A running humanoid needs a left hand that looks natural and survives falls, but it never grips and has no moving fingers. The palm should face inward and a little forward.

Take the wrist end of the forearm sleeve, on the forearm's axis, as datum, with y to the left and z up. The sleeve there is 42 mm fore and aft and 40 mm across. A metal bar, 20 mm wide fore and aft and 8 mm thick, runs 34 mm down from the datum into the hand. It has M3 threads 10 and 26 mm down, entered from the −y side. Use is dry and dusty, and 100 left hands are needed a year.

The hand has one mechanical task, to hold on to the bar when the robot falls on it. The rest is shape. Powder-printed PA12 suits both: it is tough, needs no mould, and makes curled fingers without supports to cut away.

Palm and fingers are solid. The four fingers are 15 to 16.5 mm thick at the root and curl through 78 to 94 degrees, so no long thin tip sticks out to snap. The thumb is 22 mm thick at its root.

A slot of 20.4 x 8.3 mm slides over the bar and takes the side loads, so the two M3 screws mainly keep the hand from pulling off. Their heads sit in 6.6 mm wells on the inner side, on floors 2.5 mm thick. A fall on the knuckles pushes the hand up the bar, so the slot ends where the bar does, 34 mm below the datum, and the bar's end takes that push. With a slot only 1 mm deeper, the screws would bear on their thin floors first and the hand would then strike the sleeve, 0.5 mm above it. The hand is pushed home on the bar's end before the screws are tightened.

The palm is turned 28 degrees about the forearm, while the slot stays square to the bar. At the wrist it starts 40 x 38 mm, close to the sleeve's outline.

The part in CadQuery (millimetres):

```python
"""Left hand. The origin is on the elbow's axis, 180 mm above the datum at the wrist; x points forward."""

import math
import cadquery as cq

FOREARM = 180
WELL_D = 6.6
WELL_FLOOR = 2.5
CLEAR = {2: 2.4, 2.5: 2.9, 3: 3.4, 4: 4.5, 5: 5.5, 6: 6.6, 8: 9}
TANG_HALF, TANG_T, HAND_SCREWS = 10, 8, (10, 26)  # the forearm's end inside the hand
FORE = (1, 0, 0)
RIGHT = (0, -1, 0)
PALM_ROWS = [(0.5, -20, 20, -19, 19, 2.1), (26, -29, 32, -19, 19, 2.4), (52, -36, 37, -17, 15, 2.8), (84, -37, 37, -15, 11, 3)]  # from the wrist down
HAND_TWIST = 28  # the palm looks inward and a little forward
FINGERS = [(26.5, 86, 16.5), (9, 94, 16.5), (-8.5, 90, 16), (-25.5, 78, 15)]  # across the palm, angle of curl, thickness


def polar(r, angle):
    return r * math.cos(math.radians(angle)), r * math.sin(math.radians(angle))


def section(z, x0, x1, y0, y1, n):
    points = []
    for k in range(24):
        c, s = polar(1, 187.5 + 15 * k)
        r = (abs(c) ** n + abs(s) ** n) ** (-1 / n)
        points.append(cq.Vector((x0 + x1 + (x1 - x0) * r * c) / 2, (y0 + y1 + (y1 - y0) * r * s) / 2, z))
    return cq.Wire.assembleEdges([cq.Edge.makeSpline(points, periodic=True, parameters=list(range(25)))])


def even(rows):
    """Rows at even steps, on curves that pass through the given ones without overshooting."""
    steps = [math.hypot(b[0] - a[0], max(abs(v - u) for u, v in zip(a[1:5], b[1:5]))) for a, b in zip(rows, rows[1:])]
    rates = [[(v - u) / h for u, v in zip(a, b)] for a, b, h in zip(rows, rows[1:], steps)]
    slopes = [rates[0], *([2 * p * q / (p + q) if p * q > 0 else 0 for p, q in zip(a, b)] for a, b in zip(rates, rates[1:])), rates[-1]]
    out, count = [], min(max(round(sum(steps) / 14), 8), 26)
    for i in range(count):
        s, k = i * sum(steps) / (count - 1), 0
        while k < len(steps) - 1 and s > steps[k]:
            s, k = s - steps[k], k + 1
        t, h = s / steps[k], steps[k]
        out.append([(1 + 2 * t) * (1 - t) ** 2 * a + t * (1 - t) ** 2 * h * p + t * t * (3 - 2 * t) * b + t * t * (t - 1) * h * q
                    for a, b, p, q in zip(rows[k], rows[k + 1], slopes[k], slopes[k + 1])])
    return out


def skin(rows, dome):
    """A smooth solid through rows; dome closes the top over that height."""
    z, x0, x1, y0, y1, n = rows[-1]
    x, y = (x0 + x1) / 2, (y0 + y1) / 2
    rows = [*rows[:-1], *((z - dome * (1 - math.sqrt(1 - f * f)), x + (x0 - x) * f, x + (x1 - x) * f, y + (y0 - y) * f, y + (y1 - y) * f, n)
                          for f in (1, 0.97, 0.9, 0.8, 0.7, 0.6, 0.5, 0.4, 0.3, 0.2, 0.08))]
    return cq.Solid.makeLoft([section(*r) for r in even(rows)])


def finger(root, radius, curl, thickness):
    """Starts along the root plane's normal and curls toward its x, tapering to a round tip."""
    def bend(angle):
        return cq.Location(root) * cq.Location((radius, 0, 0)) * cq.Location((0, 0, 0), (0, 1, 0), angle) * cq.Location((-radius, 0, 0))

    tip = 0.41 * thickness
    rings = [(bend(curl * k / 8), thickness / 2 + (tip - thickness / 2) * k / 8) for k in range(9)]
    rings += [(bend(curl) * cq.Location((0, 0, tip * up)), tip * size) for up, size in ((0.5, 0.89), (0.85, 0.6), (1, 0.3))]
    return cq.Solid.makeLoft([cq.Wire.makeCircle(r, cq.Vector(0, 0, 0), cq.Vector(0, 0, 1)).moved(at) for at, r in rings])


def make_left_hand():
    wrist = cq.Plane((0, 0, -FOREARM), FORE, (0, 0, -1))
    twist = cq.Location((0, 0, 0), (0, 0, 1), HAND_TWIST)

    hand = cq.Workplane(obj=skin(PALM_ROWS, dome=16).moved(twist * cq.Location(wrist)))
    for x, curl, thickness in FINGERS:
        root = cq.Plane((x, 3, -FOREARM - 68), RIGHT, (0, 0, -1))
        hand = hand.union(finger(root, 43, curl, thickness).moved(twist))
    thumb = cq.Plane((15, -4, -FOREARM - 22), (-2.2, 0, -1.5), (1.5, -1.8, -2.2))
    hand = hand.union(finger(thumb, 70, 46, 22).moved(twist))

    # ends on the bar's end, which takes a fall on the knuckles
    tang = (
        cq.Workplane(wrist)
        .center(0, -0.15)
        .rect(2 * TANG_HALF + 0.4, TANG_T + 0.3)
        .extrude(HAND_SCREWS[1] + 8)
    )
    hand = hand.cut(tang)

    screws = cq.Workplane("XZ", origin=(0, -TANG_T / 2 - 30, 0)).pushPoints([(0, -FOREARM - z) for z in HAND_SCREWS])
    hand = hand.cut(screws.circle(CLEAR[3] / 2).extrude(-31))

    wells = cq.Workplane("XZ", origin=(0, -TANG_T / 2 - 30, 0)).pushPoints([(0, -FOREARM - z) for z in HAND_SCREWS])
    return hand.cut(wells.circle(WELL_D / 2).extrude(-(30 - WELL_FLOOR)))


result = make_left_hand()
```
